This plate links two pins of a silent timing chain and engages the sprockets. Heights are from the line through the pin centres.

- Pins: 2.42 mm diameter, 6.35 mm apart when taut. Four in seven swing 15.7° on them.
- Stack: seven such plates, in alternating rows, share 7.6 mm between side plates, with an oil gap at every face.
- Seated sprocket faces bear on the outer sides, 2.4 mm from each pin centre, converging toward the teeth at 30° from square to the pin line. Between the pins, a tooth tip rises to -0.60 mm.
- On straight runs the sprocket must meet it 0.06 to 0.13 mm before the next row's outer face.
- The back slides on rails, clear of side plates 2.70 mm high.
- In a layer, plates repeat every 12.7 mm; channel depth 8 mm.

Load: 413 N repeated, 2,250 N once. Hot oil mist. 116.2 million a year.

Seven plates in 7.6 mm, with eight gaps of about 0.05 mm, give a thickness of 1.03 mm. The material is C45 strip, cut in a progressive die and hardened to about 50 HRC.

The holes are 2.47 mm, for 0.05 mm of play. They sit 6.30 mm apart, so that taut pins stand at 6.35 mm.

The outer flanks follow the sprocket's 30° faces. The inner flanks bulge to stand about 0.09 mm ahead of the next row's outer flank. Between them an R1.1 crotch clears the tooth tip by 0.3 mm.

The gently crowned back rises to 2.87 mm, above the side plates. That leaves 3.17 mm over the crotch, where the off-centre pull bends the plate: 0.48 × 1,650 MPa × 1.03 × 3.17 mm = 2.6 kN. Fatigue decides the edge quality, so crotch and flanks are shaved, then peened.

The thinnest wall at a hole, 1.11 mm, exceeds the thickness. The 12.1 mm length clears the next plate.

CAD program (OpenSCAD, mm):

```openscad
// Toothed plate.

$fn = 96;

PITCH = 6.35;
CRANK_TEETH = 23;
CRANK_TIP_D = 45;  // largest tip diameter
CAM_TEETH = 46;
CAM_TIP_D = 91.5;  // largest tip diameter
TIP_CLEARANCE = 0.3;  // under the crotch of a seated plate
PIN_D = 2.42;
TOOTHED_T = 1.03;
TOOTHED_HOLE = 2.47;  // 0.05 of play on the pin
TOOTHED_SPACING = PITCH - (TOOTHED_HOLE - PIN_D);  // taut, every row is one pitch long and all its plates bear
FLANK_ANGLE = 30;
FLANK = 2.4;  // from a pin's centre to the outer flank
BACK = 2.9;  // the crown's corner before rounding; the crown slides on the rails, above the side plates
NOSE_Y = 0.5;
NOSE_R = 0.8;
SHOULDER_X = 4.3;
SHOULDER_R = 3;
TIP_R = 0.7;
CROWN = 0.2;
CROWN_R = 25;
BULGE = 0.12;  // the inner flank meets the sprocket first
BULGE_Y = -2.4;
BULGE_R = 8;
CROTCH_R = 1.1;

// Where the outer flank lies at height y.
function flank_x(y) = PITCH / 2 + (FLANK + y * sin(FLANK_ANGLE)) / cos(FLANK_ANGLE);

// The height of a sprocket's tooth tip in a seated plate.
function tip_y(teeth, tip_d) = (tip_d - PITCH / tan(180 / teeth)) / 2;

// A whole outline of corners [x, y, radius] from its right half.
function mirrored(half) = concat(
    half,
    [for (i = [len(half) - 2 : -1 : 1]) [-half[i][0], half[i][1], half[i][2]]]
);

// The points of an outline, each corner [x, y, radius] drawn as an arc.
function rounded(outline) = [
    for (i = [0 : len(outline) - 1])
        let (
            n = len(outline),
            before = outline[(i + n - 1) % n],
            corner = outline[i],
            after = outline[(i + 1) % n],
            r = corner[2],
            a = [corner[0] - before[0], corner[1] - before[1]],
            b = [after[0] - corner[0], after[1] - corner[1]],
            heading = atan2(a[1], a[0]),
            turn = atan2(a[0] * b[1] - a[1] * b[0], a * b),
            side = sign(turn),
            start = [corner[0], corner[1]] - a / norm(a) * r * tan(abs(turn) / 2),
            centre = start + side * r * [-sin(heading), cos(heading)],
            steps = ceil($fn / 4)
        )
        for (k = [0 : steps])
            let (angle = heading + turn * k / steps)
            centre + side * r * [sin(angle), -cos(angle)]
];

CROTCH_TOP = max(tip_y(CRANK_TEETH, CRANK_TIP_D), tip_y(CAM_TEETH, CAM_TIP_D)) + TIP_CLEARANCE;
BULGE_X = PITCH - flank_x(BULGE_Y) - BULGE;
TO_BULGE = [BULGE_X, CROTCH_TOP - CROTCH_R - BULGE_Y];
CROTCH_Y = BULGE_Y + BULGE_X / tan(atan2(TO_BULGE[0], TO_BULGE[1]) - asin(CROTCH_R / norm(TO_BULGE)));
TOOTHED_HOLES = [[-TOOTHED_SPACING / 2, 0], [TOOTHED_SPACING / 2, 0]];
TOOTHED_OUTLINE = mirrored([
    [0, CROTCH_Y, CROTCH_R],
    [BULGE_X, BULGE_Y, BULGE_R],
    [PITCH / 2, -FLANK / sin(FLANK_ANGLE), TIP_R],
    [flank_x(NOSE_Y), NOSE_Y, NOSE_R],
    [SHOULDER_X, BACK - CROWN, SHOULDER_R],
    [0, BACK, CROWN_R],
]);

module plate(outline, thickness, hole, centres) {
    linear_extrude(height = thickness)
        difference() {
            polygon(rounded(outline));
            for (centre = centres)
                translate(centre)
                    circle(d = hole);
        }
}

plate(TOOTHED_OUTLINE, TOOTHED_T, TOOTHED_HOLE, TOOTHED_HOLES);
```
